- Male flat-face coupler front, ISO 16028 size 12.5. A hose coupler slides 17.5 over it and locks with balls.
- Datum: front of a ported disc that the nose clamps in the slider's socket; distances run outward.
- Socket: bore 28 to 7, M30x1 from 10 to 22, front face at 22. The joint must hold 350 bar.
- Coupling face at 48: 24.5 outside, 16 valve bore. Ball race at 35: root 22.1, radius 2.5.
- Valve: 15.92 head with a 17.5 collar behind a cone; it must stop flush with the face, its cone meeting the nose at 40.5, with a seal ahead of it. It moves back 17.5.
- Loads: 350 bar inside, 7 kN outward on the race, 500 N sideways at the face.
- Up to 100 l/min. Mud and salt outside.
- 4,000 needed yearly.

The standard fixes the outside, so the work is in the wall between ball race and oil. The bore is 18.5 under the race, which leaves 1.8 mm: 35 x 9.25 / 1.8 = 180 MPa. That calls for quenched and tempered 42CrMo4, turned from bar.

The balls press 7 kN into a narrow race, so the race is induction hardened while the thread stays soft. The valve bore is ground after hardening, and the part is zinc plated and baked.

Behind the race the bore opens to 22, so oil can pass the valve's collar when it is back. The face seal sits in an 18.4 groove close behind the face, with room for a back-up ring.

At the rear, a 25.6 groove seals in the 28 socket bore. The shoulder stops 0.2 short of the slider's front, so tightening clamps the disc and not the shoulder.

The part in build123d (millimetres):

```python
"""Nose. z runs outward; the disc's front, the brief's datum, is at z = 2, so each z here is 2 more than in the brief."""

from build123d import *

PLAY = 0.08
LEAD = 0.8
INSERTION = 17.5
SLIDER_FRONT = 24
SEAT_D = 28
DISC_FRONT = 2
THROAT_D = 22
SEAT_GROOVE = (25.6, 7.4, 4.2)
NOSE_D, MALE_FACE, VALVE_D, NOSE_RACE, NOSE_BASE_D = 24.5, 50, 16, (22.1, 37, 2.5), 30.6
NOSE_THREAD, NOSE_RELIEF = (30, 1, 22, 12.5), (28.4, SLIDER_FRONT + 0.2, 22)
FACE_GROOVE, VALVE_SEAT, NOSE_BORE = (18.4, 48.5, 45.3), 42.5, 18.5


def turned(*outline, mode=Mode.ADD, on=Plane.XY):
    """Revolves an outline of (diameter, z) corners about the plane's z; a third number chamfers that corner,
    or rounds it if negative."""
    with BuildSketch(Plane(on.origin, x_dir=on.x_dir, z_dir=-on.y_dir)) as section:
        Polygon(*[(d / 2, z) for d, z, *_ in outline], align=None)
        for d, z, size in (corner for corner in outline if len(corner) == 3):
            (chamfer if size > 0 else fillet)(section.vertices().sort_by_distance((d / 2, z, 0))[0], abs(size))
    revolve(section.sketch, Axis(on.origin, on.z_dir), mode=mode)


def groove(d, front, back, inside=False):
    far = 0 if inside else 2 * d
    turned((d, front), (far, front), (far, back), (d, back), mode=Mode.SUBTRACT)


def race(root, z, radius):
    with Locations((0, 0, z)):
        Torus(root / 2 + radius, radius, mode=Mode.SUBTRACT)


thread, _, _, thread_end = NOSE_THREAD
base = NOSE_RELIEF[1]
with BuildPart() as part:
    turned((VALVE_D, MALE_FACE, 0.2), (NOSE_D, MALE_FACE, 0.5), (NOSE_D, MALE_FACE - INSERTION),
           (NOSE_BASE_D, base + 5), (NOSE_BASE_D, base), (thread, base), (thread, thread_end, LEAD),
           (SEAT_D - PLAY, thread_end), (SEAT_D - PLAY, DISC_FRONT, 0.5), (THROAT_D, DISC_FRONT),
           (THROAT_D, base + 5), (NOSE_BORE, NOSE_RACE[1] - 1), (NOSE_BORE, VALVE_SEAT - (NOSE_BORE - VALVE_D) / 2),
           (VALVE_D, VALVE_SEAT))
    race(*NOSE_RACE)
    groove(*NOSE_RELIEF)
    groove(*SEAT_GROOVE)
    groove(*FACE_GROOVE, inside=True)

result = part.part
```
